One of two parallel plates that form the upper arm of an underwater manipulator. Struts and leads lie between them.

Origin at the shoulder pin, x toward the elbow, in mm.
- Pivot pins, 15.95 mm in diameter, at (0, 0) and (315, 0). They enter the inner face by 3.5 mm.
- Strut-pin spacers at (310, 63.5) and (21, −59). Each has a spigot of 19.95 mm diameter, 3.5 mm long, and two 4 mm dowels 29 mm apart on a line 20 degrees from x, which go 5 mm into the plate.
- M8 screws with 16 mm washers pull all four tight from outside.
- A 16 mm zinc anode on the outer face, with an M5 screw reaching 8 mm in.
- Loads on this plate: 5.3 kN at the upper spacer, 5.8 kN at the lower, and up to 54 N m of twist at a spacer.
- Seawater; light weight matters; 40 a year.

The forces run between four points, so the plate is a lattice: rails about 8.5 mm wide round the outline and four 7 mm diagonal bars, with rounded window corners. A rail has 8.5 × 12.7 = 108 mm²; if one carried the whole 5.8 kN it would see 54 MPa.

Thickness follows from the seats: 3.5 mm for pin or spigot, 6.5 mm of counterbore outside, and 2.7 mm of web between for the screw to clamp. That makes 12.7 mm. A twist of 54 N m puts 1.9 kN on each dowel, or 93 MPa on 5 mm of aluminium.

The outline and windows are laser-cut from 6061-T6 plate, which needs no tooling at 40 a year. Seats and counterbores are routed. A jig centred in the seats then places the dowel holes, because they must agree with the spacers. The anode's thread sits where a bar joins the lower rail. The plate is hard anodised, but masked under the anode, in its thread and under the screws' washers: the coat insulates, and the zinc protects only what it meets through bare metal. The dowel holes are masked too, since a coat of 50 µm would narrow them by 0.05 mm and the dowels are a press fit. The seats keep their coat, because sea water gets in round the stainless pins and spigots and would eat bare aluminium there. They are routed 0.05 mm wider than drawn, or the coat would take all the play that the pins and spigots have.

The part in FreeCAD (millimetres):

```python
"""Far side plate."""

import math
import FreeCAD as App
import Part
from FreeCAD import Vector

LEAD = 0.5  # lead-in chamfer of bores, pins and spigots
CLEAR = {2.5: 2.7, 3: 3.4, 4: 4.5, 5: 5.5, 6: 6.6, 8: 9}
DOWEL_TIGHT = 3.98
ANODE_SCREW = 5
UPPER_ARM = 315
TOP_PIN, FOOT_PIN = (310, 63.5), (21, -59)  # on the side plate, from the shoulder pin
PIN_D = 16
PIN_SEAT = 3.5
SPIGOT_D = 20
FLANGE_T = 5
FLANGE_DOWELS = 29
FLANGE_ANGLE = 20
PLATE_T, PLATE_R, RAIL, BAR, BAR_ANGLE = 12.7, 22, 8.5, 7, 56
BAR_FIRST, BAR_PITCH, BARS, WINDOW_R = 62, 67, 4, (8, 10, 10, 10, 5)
PIVOT_BORE, STRUT_BORE, PLATE_COUNTERBORE = 25, 21, 6.5  # round the screw heads
ARM_ANODE = (188, -24.5)
PLATE_DOWEL_DEEP = FLANGE_T + 1


def turn(point, degrees, origin=(0, 0)):
    c, s = math.cos(math.radians(degrees)), math.sin(math.radians(degrees))
    return (origin[0] + point[0] * c - point[1] * s, origin[1] + point[0] * s + point[1] * c)


def heading(a, b):
    return math.degrees(math.atan2(b[1] - a[1], b[0] - a[0]))


def circle_of(diameter, angles, centre=(0, 0)):
    return [turn((diameter / 2, 0), a, centre) for a in angles]


PLATE_PINS = [((0, 0), PIVOT_BORE), ((UPPER_ARM, 0), PIVOT_BORE), (TOP_PIN, STRUT_BORE), (FOOT_PIN, STRUT_BORE)]
PLATE_DOWELS = [p for pin in (TOP_PIN, FOOT_PIN) for p in circle_of(FLANGE_DOWELS, (FLANGE_ANGLE, FLANGE_ANGLE + 180), pin)]


def belt(*circles):
    """The outline drawn taut round circles (centre, radius), listed counter-clockwise."""
    normals = []
    for (a, ra), (b, rb) in zip(circles, [*circles[1:], circles[0]]):
        normals.append(heading(a, b) - math.degrees(math.acos((ra - rb) / math.dist(a, b))))
    edges = []
    for k, (centre, r) in enumerate(circles):
        before, after = normals[k - 1], normals[k]
        if r:
            middle = before + (after - before) % 360 / 2
            arc = [Vector(*turn((r, 0), a, centre), 0) for a in (before, middle, after)]
            edges.append(Part.Arc(*arc).toShape())
        following, following_r = circles[(k + 1) % len(circles)]
        start = Vector(*turn((r, 0), after, centre), 0)
        end = Vector(*turn((following_r, 0), after, following), 0)
        edges.append(Part.LineSegment(start, end).toShape())
    return Part.Face(Part.Wire(edges))


def drilled(d, depth, at, z):
    """A round hole that reaches up from z."""
    return Part.makeCylinder(d / 2, depth, Vector(*at, z))


def lattice():
    shoulder, elbow = (0, 0), (UPPER_ARM, 0)
    up = Vector(0, 0, PLATE_T)

    rim = belt((shoulder, PLATE_R), (FOOT_PIN, PLATE_R), (elbow, 0), (TOP_PIN, PLATE_R)).extrude(up)
    rim = rim.fuse(belt((elbow, PLATE_R), (TOP_PIN, PLATE_R)).extrude(up)).removeSplitter()
    corner = Vector(UPPER_ARM - PLATE_R, -6, PLATE_T / 2)
    rim = rim.makeFillet(10, [min(rim.Edges, key=lambda e: e.CenterOfMass.distanceToPoint(corner))])

    room = belt((shoulder, PLATE_R - RAIL), (FOOT_PIN, PLATE_R - RAIL), ((UPPER_ARM + PLATE_R - RAIL, RAIL + 4), 0), (TOP_PIN, PLATE_R - RAIL))
    solid_parts = []
    for k in range(BARS):
        bar = Part.makePlane(UPPER_ARM, BAR, Vector(-UPPER_ARM / 2, -BAR / 2, 0))
        bar.rotate(Vector(0, 0, 0), Vector(0, 0, 1), BAR_ANGLE)
        bar.translate(Vector(BAR_FIRST + k * BAR_PITCH, 0, 0))
        solid_parts.append(bar)
    for centre, bore in PLATE_PINS:
        solid_parts.append(Part.Face(Part.Wire(Part.makeCircle(bore / 2 + RAIL, Vector(*centre, 0)))))
    for part in solid_parts:
        room = room.cut(part)
    room = room.removeSplitter()

    windows = sorted(room.Faces, key=lambda f: f.Area)[-len(WINDOW_R):]
    windows.sort(key=lambda f: f.CenterOfMass.x)
    rounded = [window.makeOffset2D(-r).makeOffset2D(r).extrude(up) for window, r in zip(windows, WINDOW_R)]
    return rim.cut(rounded)


plate = lattice().translated(Vector(0, 0, -PLATE_T))

holes = []
for centre, bore in PLATE_PINS:
    holes.append(drilled(CLEAR[8], PLATE_T, centre, -PLATE_T))
    holes.append(drilled(bore, PLATE_COUNTERBORE, centre, -PLATE_T))
    seat = PIN_D if bore == PIVOT_BORE else SPIGOT_D
    holes.append(drilled(seat, PIN_SEAT, centre, -PIN_SEAT))
    holes.append(Part.makeCone(seat / 2, seat / 2 + LEAD, LEAD, Vector(*centre, -LEAD)))
for at in PLATE_DOWELS:
    holes.append(drilled(DOWEL_TIGHT, PLATE_DOWEL_DEEP, at, -PLATE_DOWEL_DEEP))
holes.append(drilled(ANODE_SCREW, PLATE_T, ARM_ANODE, -PLATE_T))  # M5

result = plate.cut(holes).removeSplitter()
Part.show(result)
```
